A crawler crane's track frame is a channel, open below, folded from 10 mm plate. Measured from the floor and the track's middle plane, the plate's middle line runs through (±150, 235), (±150, 402) and (±105, 435) mm, with 10 mm inside bend radii. We need the cross wall that stiffens this channel behind each web of the two beams that carry the frame, at both ends of the drive's box, and at the chain tensioner. The beam webs are 20 mm thick and stand 275 to 355 mm above the floor; each can bring up to 80 kN vertically. Below the walls, the flanges of the track rollers reach up into the channel, to 256 mm above the floor. The tensioner is drawn against its wall by one M20 bolt on the middle plane, 335 mm up. One design should serve all these places, 390 a year.

The wall has to take 80 kN from a beam web into both sides and the roof of the channel, so it follows the channel's inside all round and is welded there. I cut it from 16 mm S355. It is 290 mm wide and runs from 262 mm, 6 mm clear of the rollers, up to the roof at 430 mm, which covers the full height of the beam webs. The weakest section is not the one through the hole, which keeps 146 mm, but the one at the channel's sides, where the upper corners leave 132 mm: 80,000 / (16 × 132) gives 38 MPa in shear. That is low, and it leaves room for the bending that comes with the load.

The upper corners are rounded to 10 mm, so that the plate seats in the folds. A 22 mm hole on the middle plane, 335 mm up, passes the tensioner's M20 bolt. Only one wall in each track uses it, but with the hole in all of them there is one laser-cut part and none can be welded into the wrong place.

The part in build123d (millimetres):

```python
"""Track bulkhead."""

import math
from build123d import *

PITCH = 154
SPROCKET_TEETH = 21
WHEEL_R = SPROCKET_TEETH * PITCH / (4 * math.pi)
PAD_FACE = 78
AXLE_Z = PAD_FACE + WHEEL_R
CHANNEL_Y = 150
CHANNEL_Z = (235, 435)
CHANNEL_T = 10
CHANNEL = [(-CHANNEL_Y, CHANNEL_Z[0]), (-CHANNEL_Y, 402), (-105, CHANNEL_Z[1]), (105, CHANNEL_Z[1]), (CHANNEL_Y, 402), (CHANNEL_Y, CHANNEL_Z[0])]
BULKHEAD_T = 16
BULKHEAD_FOOT = 262
ADD = Mode.ADD
CUT = Mode.SUBTRACT
X, Y, Z = Vector(1, 0, 0), Vector(0, 1, 0), Vector(0, 0, 1)


def about(half, middle=0):
    return middle - half, middle + half


def rounded_path(corners, radii, closed):
    """Lines through the corners, with an arc of the given radius in each."""
    runs = []
    for k, (p, r) in enumerate(zip(corners, radii)):
        if not r:
            runs.append([p])
            continue
        a, b = (corners[k - 1] - p).normalized(), (corners[(k + 1) % len(corners)] - p).normalized()
        half = math.radians(a.get_angle(b)) / 2
        runs.append([p + a * (r / math.tan(half)), p + (a + b).normalized() * (r / math.sin(half) - r), p + b * (r / math.tan(half))])
    edges = []
    for run, following in zip(runs, runs[1:] + runs[:closed]):
        edges += [Edge.make_three_point_arc(*run)] if len(run) == 3 else []
        edges += [Edge.make_line(run[-1], following[0])] if (run[-1] - following[0]).length > 1e-4 else []
    return Wire(edges)


def outline(points):
    """A face through points (u, v) or (u, v, corner radius)."""
    turn = sum(a[0] * b[1] - a[1] * b[0] for a, b in zip(points, [*points[1:], points[0]]))
    points = points if turn > 0 else points[::-1]
    return Face(rounded_path([Vector(p[0], p[1]) for p in points], [p[2] if len(p) > 2 else 0 for p in points], True))


def disc(d, centre=(0, 0)):
    return Face(Wire.make_circle(d / 2, Plane((*centre, 0))))


def beside(points, offset, closed=False):
    """The polyline moved to its left by offset."""
    moved, n = [], len(points)
    for k, p in enumerate(points):
        pairs = [(points[(k - 1) % n], p)] * (closed or k > 0) + [(p, points[(k + 1) % n])] * (closed or k < n - 1)
        normals = [Vector(a[1] - b[1], b[0] - a[0]).normalized() for a, b in pairs]
        shift = (normals[0] + normals[-1]) * (offset / (1 + normals[0].dot(normals[-1])))
        moved.append((p[0] + shift.X, p[1] + shift.Y, *([max(p[2] - offset, 1) if p[2] else 0] if len(p) > 2 else [])))
    return moved


def slab(axis, span, shape, mode=ADD):
    """Extrudes an outline, or a face, over span along the axis."""
    across, way = {"X": (Plane.YZ.offset(min(span)), X), "Y": (Plane.XZ.offset(-min(span)), Y), "Z": (Plane.XY.offset(min(span)), Z)}[axis]
    extrude(across * (outline(shape) if isinstance(shape, list) else shape), abs(span[1] - span[0]), dir=way, mode=mode)


def rounds(axis, span, d, centres=((0, 0),), mode=ADD):
    slab(axis, span, Sketch([disc(d, c) for c in centres]), mode)


def holes(axis, span, d, centres=((0, 0),)):
    rounds(axis, span, d, centres, CUT)


def plate(axis, span, shape, drilled=(), windows=()):
    """A cut or folded plate with round holes (d, centres) and windows."""
    with BuildPart() as part:
        slab(axis, span, shape)
        for d, centres in drilled:
            holes(axis, span, d, centres)
        for window in windows:
            slab(axis, span, window, CUT)
    return part.part


inside = [(y, max(z, BULKHEAD_FOOT)) for y, z in beside(CHANNEL, -CHANNEL_T / 2)]

result = plate("X", about(BULKHEAD_T / 2), [(*p, CHANNEL_T if 0 < k < 5 else 0) for k, p in enumerate(inside)], [(22, [(0, AXLE_Z)])])
```
